This part closes the output end of a servo motor and bolts it to the machine. Measured from the machine's face, the aluminium housing starts 9 mm behind; it is 98 mm square with an 86 mm bore 6 mm deep, and has four M5 threads on a 105 mm circle, 32.5° anticlockwise from the middle of each side, seen from the machine. The machine offers a 95 mm pilot bore and four M8 bolts on a 115 mm circle at 45°, on a 100 mm square face. A 17 × 40 × 12 bearing starts at 10 mm and must float axially against a 2.5 mm wave washer; a 28 mm lip seal, 7 mm wide, sits ahead of it. The winding, 53 mm across inside, begins at 16.4 mm, and the rotor at 28 mm. The bearing carries 485 N, the joint 8 Nm. Water jets must stay out. 6,000 a year.

Bearing, seal, pilot and housing spigot must share one axis, so they belong in one piece. At 6,000 a year I die cast it in A380 with 0.5 mm of stock and turn those faces.

The flange is 100 mm square and 9 mm thick at the M8 holes. Under the housing it is cored out to a 4 mm floor, with bosses left round the M5 screws, so no thick lump is cast. A 3.5 mm web with eight 2 mm ribs carries the bearing's load outward.

The hub is 47 mm across and reaches back to 26.5 mm. It nests inside the winding with about 3 mm to spare and stops 1.5 mm short of the rotor. A circlip groove starts 0.6 mm behind the bearing, which leaves it free to float. The spigot is 5.5 mm long with 0.06 mm of play, and its groove squeezes a 2 mm O-ring by 15 %.

CAD program (build123d, mm):

```python
"""Front shield."""

from math import cos, radians, sin, tan
from build123d import *

STOCK = 0.5  # left on castings where they are machined
DRAFT, CORE_DRAFT = 1.5, 3
LEAD = 0.5  # lead-in chamfers
CLEAR = {2.5: 2.7, 3: 3.4, 4: 4.5, 5: 5.5}
FLANGE, FLANGE_T, FLANGE_R = 100, 9, 9
PILOT_D = 95
PILOT_H = 3
MOUNT_CIRCLE, MOUNT_D = 115, 9
RECESS_D, RECESS_SLOPE, RECESS_Z = 83, 2, 1.5
TIE_CIRCLE = 105
TIE_ANGLE = 32.5
TIE_SINK_D, TIE_SINK = 9.5, 5.2
TIE_BOSS_D = 12
MOAT_D, MOAT_ARMS, MOAT_FLOOR = 95, (89.5, 61), 4  # the flange is cored out under the housing
SPIGOT_D = 86
SPIGOT_PLAY = 0.06
SPIGOT_L = 5.5
SPIGOT_BORE = 79
ORING_CORD = 2
ORING_AT = 2.5
ORING_GROOVE = 3
ORING_FLOOR_D = 82.6
SEAL = (17, 28, 7)
FRONT_BEARING = (17, 40, 12)
FRONT_BEARING_Z = 10
SEAL_STOP_D = 25
WASHER_D = 38
WASHER_BORE = 33
WASHER_ROOM = 2.5
COLLAR_Z = FRONT_BEARING_Z + FRONT_BEARING[2]
FRONT_CLIP, FRONT_CLIP_Z = (42.5, 1.75, 1.85), COLLAR_Z + 0.6  # DIN 472: groove, clip, groove's width; the bearing floats
WEB = 3.5
RIB = 2
FRONT_RIB_TOPS = (12, 12)
FRONT_HUB_D = 47
FRONT_HUB_L = 26.5
CAP_CIRCLE = 43
BOSS_CIRCLE = 92.5
BRAKE_CIRCLE = 64
UP = (Align.CENTER, Align.CENTER, Align.MIN)
DOWN = (Align.CENTER, Align.CENTER, Align.MAX)
CUT = Mode.SUBTRACT


def polar(r, angle, *z):
    return (r * cos(radians(angle)), r * sin(radians(angle)), *z)


def bolt_circle(d, count, start=0):
    return [polar(d / 2, start + 360 * k / count) for k in range(count)]


def corners(w, h):
    return [(-w / 2, -h / 2), (w / 2, -h / 2), (w / 2, h / 2), (-w / 2, h / 2)]


def both_sides(half):
    return half + [(-x, *rest) for x, *rest in reversed(half)]


def lean(height, angle=CORE_DRAFT):
    return height * tan(radians(angle))


def figure(points, plane=Plane.XY, radius=0):
    """A closed outline through (x, y) or (x, y, corner radius)."""
    points = [(*p, radius)[:3] for p in points]
    if sum(a[0] * b[1] - a[1] * b[0] for a, b in zip(points, points[1:] + points[:1])) < 0:
        points.reverse()
    with BuildSketch(plane) as sketch:
        Polygon(*[p[:2] for p in points], align=None)
        for r in sorted({p[2] for p in points} - {0}):
            spots = [Vector(p[:2]) for p in points if p[2] == r]
            fillet([v for v in sketch.vertices() if any((v.center() - s).length < 1e-4 for s in spots)], r)
    return sketch.sketch


def section(points):
    """The half section of a round piece, through (r, z)."""
    return figure(points, Plane.XZ)


def rib(r0, r1, floor, tops):
    """A rib inside a shield, from its hub to its rim."""
    with BuildPart() as web:
        loft([figure(both_sides([(RIB / 2 + lean(tops[0] - floor), floor - 1), (RIB / 2 + lean(tops[0] - top), top, 0.8)]), Plane.YZ.offset(r))
              for r, top in zip((r0, r1), tops)], ruled=True)
    return web.part


def spigot(z, way, length=SPIGOT_L, play=SPIGOT_PLAY):
    """A spigot's outside, from its shoulder at z to its tip."""
    r = (SPIGOT_D - play) / 2
    return [(r, z), (r, z + way * (length - LEAD)), (r - LEAD, z + way * length)]


def cast_spigot(z, way):
    """The same as cast, and on over its tip to its bore."""
    r, tip = SPIGOT_D / 2 + STOCK, z + way * (SPIGOT_L + STOCK)
    return [(r + lean(SPIGOT_L), z + way * STOCK), (r, tip), (SPIGOT_BORE / 2, tip)]


def oring_groove(z):
    return section([(r + ORING_FLOOR_D / 2 + ORING_CORD / 2, z + w) for r, w in corners(ORING_CORD, ORING_GROOVE)])


FRONT_TIES = bolt_circle(TIE_CIRCLE, 4, -TIE_ANGLE)
MOUNT_HOLES, BOSSES, BRAKE_SCREWS, CAP_SCREWS = (bolt_circle(d, 4, 45) for d in (MOUNT_CIRCLE, BOSS_CIRCLE, BRAKE_CIRCLE, CAP_CIRCLE))
PILOT = [(PILOT_D / 2, 0), (PILOT_D / 2, LEAD - PILOT_H), (PILOT_D / 2 - LEAD, -PILOT_H)]
RECESS = [(RECESS_D / 2 + RECESS_SLOPE, -PILOT_H), (RECESS_D / 2, RECESS_Z), (SEAL[1] / 2 + 0.3, RECESS_Z),
          (SEAL[1] / 2, RECESS_Z + 0.8), (SEAL[1] / 2, RECESS_Z + SEAL[2]), (SEAL_STOP_D / 2, RECESS_Z + SEAL[2])]
FRONT_SEAT = [(FRONT_BEARING[1] / 2 + LEAD, FRONT_HUB_L), (FRONT_BEARING[1] / 2, FRONT_HUB_L - LEAD),
              (FRONT_BEARING[1] / 2, FRONT_BEARING_Z - 0.5), (SEAL_STOP_D / 2, FRONT_BEARING_Z - 0.5)]
FRONT_HUB = [(FRONT_HUB_D / 2, FRONT_HUB_L), (FRONT_HUB_D / 2, FLANGE_T + SPIGOT_L)]


def front_shield_casting():
    back, top, floor, web = FLANGE_T + STOCK, FRONT_HUB_L + STOCK, FRONT_BEARING_Z - WASHER_ROOM, RECESS_Z + WEB
    pilot, seal, stop, hub = PILOT_D / 2 + STOCK, SEAL[1] / 2 - STOCK, SEAL_STOP_D / 2 - STOCK, FRONT_HUB_D / 2 + 0.25
    nose, seal_floor = -PILOT_H - STOCK, RECESS_Z + SEAL[2] - STOCK
    parting, deep = Plane((0, 0, back), x_dir=(1, 0, 0), z_dir=(0, 0, -1)), back - MOAT_FLOOR
    with BuildPart() as coring:
        with Locations(parting):
            Cone(MOAT_D / 2, MOAT_D / 2 - lean(deep), deep, align=UP)
        for arm in (MOAT_ARMS, MOAT_ARMS[::-1]):
            extrude(figure(corners(*arm), parting, 2), deep, taper=CORE_DRAFT)
        with Locations(*FRONT_TIES):
            Cone(TIE_BOSS_D / 2 + lean(back), TIE_BOSS_D / 2, back, align=UP, mode=CUT)
    with BuildPart() as shield:
        extrude(figure(corners(FLANGE, FLANGE), parting, FLANGE_R), back + STOCK, taper=DRAFT)
        add(coring.part, mode=CUT)
        Cylinder(SPIGOT_D / 2, 2 * top, mode=CUT)
        revolve(section([
            (pilot + 0.2, -STOCK), (pilot, nose), (RECESS_D / 2 + RECESS_SLOPE - STOCK, nose),
            (RECESS_D / 2 - STOCK, RECESS_Z - STOCK, 1), (seal, RECESS_Z - STOCK), (seal - 0.4, seal_floor, 0.8),
            (stop, seal_floor), (stop - 0.2, back), (stop, FRONT_BEARING_Z), (WASHER_BORE / 2 - 0.4, FRONT_BEARING_Z),
            (WASHER_BORE / 2 - 0.2, floor), (WASHER_D / 2 + 0.1, floor), (FRONT_BEARING[1] / 2 - 0.25, top), (hub, top),
            (hub + lean(top - web, 1), web, 1), (SPIGOT_BORE / 2 - 0.4, web, 1), *cast_spigot(FLANGE_T, 1)[:0:-1],
            (SPIGOT_D / 2 + STOCK + 0.5, MOAT_FLOOR - 1)]), Axis.Z)
        with PolarLocations(0, 8):
            add(rib(hub - 1, SPIGOT_BORE / 2 + 1, web, FRONT_RIB_TOPS))
        with Locations(*[(x, y, back) for x, y in MOUNT_HOLES]):
            Cone(MOUNT_D / 2 - 0.7, MOUNT_D / 2 - 0.2, back + STOCK, align=DOWN, mode=CUT)
        with Locations(*[(x, y, TIE_SINK - STOCK) for x, y in FRONT_TIES]):
            Cone(TIE_SINK_D / 2, TIE_SINK_D / 2 - 0.5, TIE_SINK + PILOT_H + 1, align=DOWN, mode=CUT)
            Cone(CLEAR[5] / 2 - 0.2, CLEAR[5] / 2 - 0.5, TIE_SINK, align=UP, mode=CUT)
    return shield.part


with BuildPart() as shield:
    add(front_shield_casting())
    revolve(section([(FLANGE, 0), *PILOT, *RECESS, *FRONT_SEAT[::-1], *FRONT_HUB, *spigot(FLANGE_T, 1)[::-1], (FLANGE, FLANGE_T)]),
            Axis.Z, mode=Mode.INTERSECT)
    revolve(oring_groove(FLANGE_T + ORING_AT), Axis.Z, mode=CUT)
    with Locations((0, 0, FRONT_CLIP_Z)):
        Cylinder(FRONT_CLIP[0] / 2, FRONT_CLIP[2], align=UP, mode=CUT)
    with Locations(*MOUNT_HOLES):
        Hole(MOUNT_D / 2, FLANGE_T)
    with Locations(*FRONT_TIES):
        Hole(CLEAR[5] / 2, FLANGE_T)
        Cylinder(TIE_SINK_D / 2, TIE_SINK, align=UP, mode=CUT)

result = shield.part
```
